An optional position-switch unit bolts to the back of an air actuator; this is its housing, 6,000 a year. Datum: the actuator's rear face and shaft axis.

That face is 60 mm in diameter, with M6 threads on a 50 mm circle at 0 and ±120 degrees and a 25 x 3 mm register. Air fittings, 13 mm over corners, stand at (-21, ±9). The 12 mm shaft ends at 19.5 mm. A lever on it, from 6.5 to 17.5 mm, sweeps 13 mm radius; its locking screw, at 10.5 mm, faces +y in mid-swing and needs a key.

Two switch carriers slide round the outside on a 31.5 mm cylinder, with their clamp screws at 25 mm height. Each hooks in with a T-shaped nut: stem 4.6 mm, head 9.6 mm high and 2.9 mm thick, outer face 13.8 mm radius, pulling outward with 300 N. A snap-on cap closes the top at 30 mm and forms the track's upper lip; its fingers spring to 17.9 mm and catch 5 mm down. 5 to 60 °C.

Glass-filled nylon is stiff enough for the clamped carriers and moulds this in one shot. Two cores meet at the bead inside the neck, and a slide forms the key's hole.

The tower is 31.5 mm across with a 2 mm wall, which clears the lever by about 1 mm. At its foot it is 32.3 mm because of the draft, and that leaves 0.2 mm to the air fittings. The flange is cut away there altogether.

Two ears, 1.8 mm thick, take M6 screws in the threads at ±120 degrees. A 4.8 mm spigot enters the third thread, so the housing can't turn on its screws.

The tower ends at 22.5 mm in a lip whose inside has the nuts' 13.8 mm radius. Above it a 20.6 mm neck rises to 30 mm. Its 18.2 mm bore has a 17.2 mm bead for the cap's fingers. The key hole is 4.5 mm, countersunk so that a plug lies under the face, with a notch to pry that out.

The model, in CadQuery:

```python
"""Switch housing."""

from math import cos, radians, sin, tan
import cadquery as cq

DRAFT = 1
BOSS_D = 60
CHAMFER = 0.5
CAST_R = 0.8
FACE_PCD = 50
SHORT_L = 19.5
FLATS_L = 13
WALL = 2
FLANGE_H, EAR_ANGLE, EAR_EDGE, EAR_T, EAR_HOLE, EAR_SEAT_D = 6, 120, 5, 1.8, 6.4, 11
TOWER_D, TOWER_H, TOWER_ROOM = 31.5, 22.5, 18
LIP_R, TRACK_FLOOR = 13.8, 20  # the ring track in which the T-shaped nuts slide
NECK_D, NECK_BORE, NECK_H = 20.6, 18.2, 30
SPIGOT_D, SPIGOT_H = 4.8, 1.2  # enters a third face thread
ACCESS_D, ACCESS_MOUTH_D = 4.5, 7  # for the set screw's key
PRY_W, PRY_REACH, PRY_DEPTH = 2, 5, 1.1  # a notch in its rim that reaches under the plug's head
BEAD_D, BEAD_AT, BEAD_LEAD = 17.2, 5, 1.2  # the bead in the neck, its depth under the mouth and its lead-in
LEVER_H = 11
SET_SCREW_Z = 7
LEVER_Z = SHORT_L - FLATS_L
ACCESS_Z = LEVER_Z + LEVER_H - SET_SCREW_Z


def slope(angle):
    return tan(radians(angle))


def polar(r, angle):
    return r * cos(radians(angle)), r * sin(radians(angle))


EAR_SPOTS = [polar(FACE_PCD / 2, side * EAR_ANGLE) for side in (1, -1)]


def half_section(*points):
    """A closed outline of (radius, z), revolved about z."""
    return cq.Workplane("XZ").polyline(points).close().revolve(360, (0, 0, 0), (0, 1, 0))


def tower_r(z):
    return TOWER_D / 2 + (TOWER_H - z) * slope(DRAFT)


def flange_hollow():
    """The cored underside of the housing's flange."""
    inner, outer = tower_r(0), BOSS_D / 2 - WALL
    rays = [polar(BOSS_D, a) for a in (EAR_ANGLE - 11, 180, 11 - EAR_ANGLE)]
    plan = (
        cq.Sketch()
        .circle(outer)
        .circle(inner, mode="s")
        .polygon([(0, 0), *rays, (0, 0)], mode="s")
        .push(EAR_SPOTS)
        .circle(EAR_SEAT_D / 2 + EAR_T, mode="s")
        .reset()
        .rect(BOSS_D, WALL * 0.6, mode="s")
        .push([(FACE_PCD / 2 + WALL, 0)])
        .slot(2 * WALL, SPIGOT_D + 0.4, mode="s")
        .reset()
        .clean()
        # all corners, but not where the slot's side runs smoothly into its round end
        .vertices()
        .filter(lambda v: abs(v.Center().x - FACE_PCD / 2) > 1e-3)
        .fillet(CAST_R)
    )
    return cq.Workplane("XY").placeSketch(plan).extrude(FLANGE_H - WALL, taper=DRAFT)


def plain_housing():
    """Flange, tower and neck. The flange is cut away over the axial ports; the tower's lip and the cap's make a T-track all round."""
    lean = slope(DRAFT)
    track, bead, waist = (TOWER_H - TRACK_FLOOR) * lean, NECK_H - BEAD_AT, NECK_BORE / 2 - (BEAD_AT - BEAD_LEAD) * lean

    apex = -EAR_EDGE / sin(radians(EAR_ANGLE))
    rays = [(apex + x, y) for x, y in (polar(BOSS_D, a) for a in (EAR_ANGLE, 180, -EAR_ANGLE))]
    plan = (
        cq.Sketch()
        .circle(BOSS_D / 2)
        .polygon([(apex, 0), *rays, (apex, 0)], mode="s")
        .clean()
        .vertices("<X")
        .fillet(1.5)
    )
    housing = cq.Workplane("XY").placeSketch(plan).extrude(FLANGE_H, taper=DRAFT)

    # the ears' seats, open towards the rim and the ports
    seat_plane = cq.Plane(origin=(*EAR_SPOTS[0], FLANGE_H), xDir=(*polar(1, EAR_ANGLE), 0), normal=(0, 0, -1))
    seat = (
        cq.Workplane(seat_plane)
        .center(EAR_SEAT_D / 2, -EAR_SEAT_D / 2)
        .placeSketch(cq.Sketch().rect(2 * EAR_SEAT_D, 2 * EAR_SEAT_D).vertices().fillet(EAR_SEAT_D / 2))
        .extrude(FLANGE_H - EAR_T, taper=DRAFT)
    )
    housing = housing.cut(seat).cut(seat.mirror("XZ"))
    for x, y in EAR_SPOTS:
        housing = housing.cut(
            cq.Workplane(obj=cq.Solid.makeCone(EAR_HOLE / 2, EAR_HOLE / 2 + EAR_T * lean, EAR_T, cq.Vector(x, y, 0)))
        )

    tower = half_section(
        (0, 0), (tower_r(0), 0), (TOWER_D / 2, TOWER_H), (LIP_R, TOWER_H), (LIP_R - track, TRACK_FLOOR),
        (NECK_D / 2 + (NECK_H - TRACK_FLOOR) * lean, TRACK_FLOOR), (NECK_D / 2, NECK_H), (0, NECK_H),
    )
    room = half_section(
        (0, 0), (tower_r(0) - WALL, 0), (tower_r(TOWER_ROOM) - WALL, TOWER_ROOM - CHAMFER),
        (tower_r(TOWER_ROOM) - WALL - CHAMFER, TOWER_ROOM), (waist + (bead - TOWER_ROOM) * lean, TOWER_ROOM),
        (waist, bead + BEAD_D / 2 - waist), (BEAD_D / 2, bead), (waist, bead + BEAD_LEAD), (NECK_BORE / 2, NECK_H), (0, NECK_H),
    )
    housing = housing.union(tower).cut(room).cut(flange_hollow())

    foot = cq.Vector(FACE_PCD / 2, 0, -SPIGOT_H)
    spigot = cq.Solid.makeCone(SPIGOT_D / 2 - SPIGOT_H * slope(5), SPIGOT_D / 2, SPIGOT_H, foot)
    spigot_core = cq.Solid.makeCone(1.2, 1.1, SPIGOT_H + FLANGE_H - WALL, foot)
    return housing.union(cq.Workplane(obj=spigot)).cut(cq.Workplane(obj=spigot_core))


def access_hole(outside):
    """The countersunk hole for the set screw's key and its pry notch, from that far outside the tower."""
    stem, mouth = ACCESS_D / 2, ACCESS_MOUTH_D / 2
    notch = (
        cq.Workplane("XY")
        .box(PRY_W, PRY_REACH, PRY_DEPTH + outside, centered=(True, True, False))
        .translate((0, -PRY_REACH / 2, -PRY_DEPTH))
    )
    return (
        half_section((0, outside), (mouth, outside), (mouth, 0), (stem, stem - mouth), (stem, -1.5 * WALL), (0, -1.5 * WALL))
        .union(notch)
        .rotate((0, 0, 0), (1, 0, 0), -90)
        .translate((0, tower_r(ACCESS_Z), ACCESS_Z))
    )


result = plain_housing().cut(access_hole(WALL))
```
